Please design the inboard side plate of a track module, 20 a year, left and right. Coordinates are (along, height) in mm from mid-length and floor; the idler is at the front, minus.

- Drive bearing housing: 46 spigot at (164, 61.1), four M4 on a 55 circle at 45 degrees.
- Idler axle: 8 diameter at (-160, 61.1), moving 7 forward and 5 back.
- Tensioner: its cap, 12 high, has a 3.3 wide groove and pushes back on the front edge at -188 with 200 N.
- Roller axles: 5 diameter at -52, 0 and 52, height 38.5.
- Chain guides: M4 pairs, 17 apart, centred at (-95, 42) and (40, 81.5).
- Rail: M4 at -140, 0 and 140, height 120; its top is at 130.
- Gearmotor: 45 diameter, passes through at (94.7, 67.1), and shifts 0.5 toward the drive and 1.5 away.
- Motor guard: three M4 on a 68 circle round the motor, one straight up.

It must clear 20 mm cable covers.

Every interface is a hole or an edge in one plane, so this is a flat laser-cut plate. Without bends, the same part serves left and right. I choose 5052-H32, 3 mm thick, to fit the tensioner's 3.3 mm groove. Over the cap's 12 mm width, 200 N presses on the edge with 200/36 = 5.6 MPa.

The idler's slot is 8.3 mm high and gives the axle its 12 mm of travel. The motor's opening is a 46.5 mm slot, 2 mm longer than it is high, so 0.75 mm stays free round the gearhead at both ends of its shift.

The lower edge lies at 27 mm, 7 mm above a cable cover, and rises to 38 mm at the nose. Outer corners below the rail have a 14 mm radius. The guard's three holes are reamed to 5.4 mm for clinch nuts, because the plate is too thin for good M4 threads. It is clear anodised.

The part in CadQuery (millimetres):

```python
"""Inner plate. The motor passes through it, into its guard."""

import math
import cadquery as cq

M4_CLEAR = 4.5
CLINCH_HOLES = {3: 4.2, 4: 5.4}
PROFILE = 20
BEAM_Y = 150  # middle of each beam
BEAM_Z = 130  # underside of the beams, top of the side rails
SIDE_RAIL_L = 2 * BEAM_Y + PROFILE
SIDE_RAIL_Z = BEAM_Z - PROFILE / 2
ANSI_40 = dict(pitch=12.7)
K1_HIGH = 8
PAD_H = 14.5
TRACK_TEETH = dict(chain=ANSI_40, count=19)


def pitch_radius(teeth):
    return teeth["chain"]["pitch"] / 2 / math.sin(math.pi / teeth["count"])


def polar(radius, degrees):
    return cq.Vector(radius * math.cos(math.radians(degrees)), radius * math.sin(math.radians(degrees)))


PLATE_T = 3
CHAIN_Z = PAD_H + K1_HIGH  # pins of the run on the floor
IDLER_Y, DRIVE_Y = -160, 164
IDLER_Z = DRIVE_Z = CHAIN_Z + pitch_radius(TRACK_TEETH)  # the track bears on the floor from end to end, and clears both beams by 7.8
ROLLER_D, ROLLER_PITCH = 48, 52
ROLLER_YS = (-ROLLER_PITCH, 0, ROLLER_PITCH)
ROLLER_Z = PAD_H + ROLLER_D / 2
PLATE_KNEE = -54  # the lower edge rises from here to the nose
PLATE_NOSE, PLATE_TAIL, PLATE_LOW = -188, 200, 27
PLATE_BROW, PLATE_CHIN = 90, 38  # heights between which the nose is upright
PLATE_R = 14
PLATE_SCREW_YS = (-140, 0, 140)
TENSION_RANGE = (-7, 5)  # the idler's travel: - takes up 1.5% of wear, + slackens the track for opening it
ROLLER_AXLE_END = 5
IDLER_SLOT = 8.3
GUIDE_SCREW_PITCH = 17
LOWER_GUIDE = (-95, 42)  # middle of its screws; it backs the lower run on a sill
UPPER_GUIDE = (40, 81.5)  # it carries the upper run clear of the motor
TO_MOTOR = polar(69.6, 175)  # from the drive shaft
MOTOR_Y, MOTOR_Z = DRIVE_Y + TO_MOTOR.x, DRIVE_Z + TO_MOTOR.y
MOTOR_SHIFT = (-0.5, 1.5)  # the gearmotor slides in this plate's opening to set its drive chain; + is away from the drive shaft
GEAR_D = 45
HOUSING_SPIGOT = 46
HOUSING_PCD = 55
GUARD_PCD = 68


def angle_of(way):
    return math.degrees(math.atan2(way.y, way.x))


def bolt_circle(y, z, diameter, start=45):
    return [(y + p.x, z + p.y) for p in (polar(diameter / 2, start + 90 * k) for k in range(4))]


def at_motor(along=0):
    """The (y, z) of a point that lies so far from the motor's axis."""
    offset = polar(along, angle_of(TO_MOTOR))
    return MOTOR_Y + offset.x, MOTOR_Z + offset.y


HOUSING_SCREWS = bolt_circle(DRIVE_Y, DRIVE_Z, HOUSING_PCD)
GUIDE_SCREWS = [(y + s * GUIDE_SCREW_PITCH / 2, z) for y, z in (LOWER_GUIDE, UPPER_GUIDE) for s in (-1, 1)]
GUARD_EARS = [polar(GUARD_PCD / 2, 90 + 120 * k) for k in range(3)]
GUARD_NUTS = [(MOTOR_Y + ear.x, MOTOR_Z + ear.y) for ear in GUARD_EARS]
SHIFT_MIDDLE, SHIFT_L = sum(MOTOR_SHIFT) / 2, MOTOR_SHIFT[1] - MOTOR_SHIFT[0]


def side_plate(motor_openings, nuts, thread):
    """Drawn as it stands: x runs along the track from mid-length (Y in the names above), y is the height from the floor (Z). The motor's openings are drawn about the middle of its shift, with x along it."""
    holes = [
        ([(DRIVE_Y, DRIVE_Z)], HOUSING_SPIGOT + 0.3),
        ([*HOUSING_SCREWS, *GUIDE_SCREWS, *[(y, SIDE_RAIL_Z) for y in PLATE_SCREW_YS]], M4_CLEAR),
        ([(y, ROLLER_Z) for y in ROLLER_YS], ROLLER_AXLE_END + 0.3),
        (nuts, CLINCH_HOLES[thread]),
    ]
    plate = (
        cq.Workplane("XY")
        .polyline([
            (PLATE_NOSE, PLATE_CHIN),
            (PLATE_KNEE, PLATE_LOW),
            (PLATE_TAIL, PLATE_LOW),
            (PLATE_TAIL, PLATE_BROW),
            (SIDE_RAIL_L / 2, BEAM_Z),
            (-SIDE_RAIL_L / 2, BEAM_Z),
            (PLATE_NOSE, PLATE_BROW),
        ])
        .close()
        .extrude(PLATE_T)
        .edges("|Z and (not >Y)")
        .fillet(PLATE_R)
    )
    for places, diameter in holes:
        plate = plate.cut(cq.Workplane("XY").pushPoints(places).circle(diameter / 2).extrude(PLATE_T))
    motor = (
        cq.Workplane("XY", origin=(*at_motor(SHIFT_MIDDLE), 0))
        .transformed(rotate=(0, 0, angle_of(TO_MOTOR)))
        .placeSketch(motor_openings)
        .extrude(PLATE_T)
    )
    idler = (
        cq.Workplane("XY")
        .center(IDLER_Y + sum(TENSION_RANGE) / 2, IDLER_Z)
        .slot2D(TENSION_RANGE[1] - TENSION_RANGE[0] + IDLER_SLOT, IDLER_SLOT)
        .extrude(PLATE_T)
    )
    return plate.cut(motor).cut(idler)


opening = cq.Sketch().slot(SHIFT_L, GEAR_D + 1.5)

result = side_plate(opening, GUARD_NUTS, 4)
```
